- What it does: turns with a robot's waist and strikes a fixed upright pin at both ends of travel, no sooner than 170° from the middle position.
- Datum: the flat underside of the column's flange, and the waist axis.
- Flange: flat from 85 to 99 mm radius. In it are two M6 clearance holes at 92 mm radius, 22.3 mm to each side, and two Ø6 dowel holes 91.5 mm forward, 10 mm to each side.
- Pin: at 92 mm radius, Ø19 over its urethane sleeve. Its top is 14 mm below the datum.
- A motor passes 32 mm below the datum.
- Load: 4.3 kN along the pin's path at peak torque. In a runaway the pin bends, and pushes with up to 10.6 kN.
- Closed, dry space.
- 1,000 pieces a year.

The pin is meant to give way, so this piece must outlast it. I mill it from quenched and tempered 42CrMo4 bar and black it.

It is an arc 13 mm wide that fits the flat of the flange. The dog in the middle is 10 mm thick and 28 mm high: it overlaps the pin by 14 mm and clears the motor by 4. Contact comes at 5 + 9.5 = 14.5 mm from centre, which on a 92 mm radius is 171°.

A bridge 12 mm high stiffens the dog's foot. Above it, 10.6 kN on the dog's edge gives 10,600 × 16 / 217 = 782 MPa. Such bar yields at 750 to 900 MPa by thickness, so the skin may just yield in the worst runaway. The dog is inspected after one.

Two dowels take the push at 10,600 / 2 / 28.3 = 187 MPa of shear. The ears are 7 mm high and carry the screws outside them, against tipping.

The model, in build123d:

```python
"""J1 stop, drawn upside down: z = 0 is the flange's underside, Z points down, X forward, and the waist axis stands at x = -92."""

import math
from build123d import *

CLEAR = {3: 3.4, 4: 4.5, 5: 5.5, 6: 6.6, 8: 9}
CENTRE = ((0, 0),)


def grid(us, vs):
    return [(u, v) for u in us for v in vs]


def both(*spots):
    """The spots with their mirror images in the upright centre line."""
    return [(side * u, v) for u, v in spots for side in ((1, -1) if u else (1,))]


COLUMN_PCD = 184
COLUMN_SHOULDER = 170
COLUMN_SCREWS = both(*[(COLUMN_PCD / 2 * math.cos(math.radians(a)), COLUMN_PCD / 2 * math.sin(math.radians(a))) for a in (-42, -14, 14, 42)])
STOP_SCREWS = [(u, v) for u, v in COLUMN_SCREWS if u > COLUMN_SHOULDER / 2]  # the two in front also hold the J1 stop
STOP_WIDE, STOP_EARS, STOP_BRIDGE, STOP_DOG = 13, (29, 7), (15.5, 12), (5, 28)  # half length and height
STOP_DOWELS = grid((91.5,), (-10, 10))


def circles(d, spots=CENTRE):
    with BuildSketch(mode=Mode.PRIVATE) as sketch:
        with Locations(*spots):
            Circle(d / 2)
    return sketch.sketch


def oblong(u0, u1, v0, v1, corner=0):
    with BuildSketch(mode=Mode.PRIVATE) as sketch:
        with Locations(((u0 + u1) / 2, (v0 + v1) / 2)):
            Rectangle(abs(u1 - u0), abs(v1 - v0))
        if corner:
            fillet(sketch.vertices(), corner)
    return sketch.sketch


def merged(*outlines, less=(), within=None):
    with BuildSketch(mode=Mode.PRIVATE) as sketch:
        for outline in outlines:
            add(outline)
        for outline in less:
            add(outline, mode=Mode.SUBTRACT)
        if within:
            add(within, mode=Mode.INTERSECT)
    return sketch.sketch


def level(axis, at):
    """The sketch plane across an axis. Its coordinates are (y, z) across X, (x, z) across Y and (x, y) across Z."""
    return {"X": Plane.YZ.offset(at), "Y": Plane.XZ.offset(-at), "Z": Plane.XY.offset(at)}[axis]


def extruded(outline, axis, start, end, draft=0, edge=0):
    """A sketch extruded along an axis, with draft toward the end and a radius round the end face."""
    with BuildPart(mode=Mode.PRIVATE) as block:
        extrude(outline, abs(end - start), taper=draft)
        if edge:
            fillet(block.edges().group_by(Axis.Z)[-1], edge)
        if (end < start) != (axis == "Y"):
            mirror(about=Plane.XY, mode=Mode.REPLACE)
    return block.part.moved(level(axis, start).location)


def pad(outline, axis, start, end, draft=0, edge=0, mode=Mode.ADD):
    add(extruded(outline, axis, start, end, draft, edge), mode=mode)


def pocket(outline, axis, start, end, draft=0, edge=0):
    pad(outline, axis, start, end, draft, edge, Mode.SUBTRACT)


def on_stop(spots):
    return [(u - COLUMN_PCD / 2, v) for u, v in spots]


def stop_outline(half):
    """An arc under the column's flange, about the stop's dog."""
    axis = [(-COLUMN_PCD / 2, 0)]
    return merged(circles(COLUMN_PCD + STOP_WIDE, axis), less=[circles(COLUMN_PCD - STOP_WIDE, axis)], within=oblong(-STOP_WIDE, STOP_WIDE, -half, half))


with BuildPart() as stop:
    for half, high in (STOP_EARS, STOP_BRIDGE, STOP_DOG):
        pad(stop_outline(half), "Z", 0, high)
    pocket(circles(CLEAR[6], on_stop(STOP_SCREWS)), "Z", 0, STOP_EARS[1])
    pocket(circles(6, on_stop(STOP_DOWELS)), "Z", 0, STOP_BRIDGE[1])

result = stop.part
```
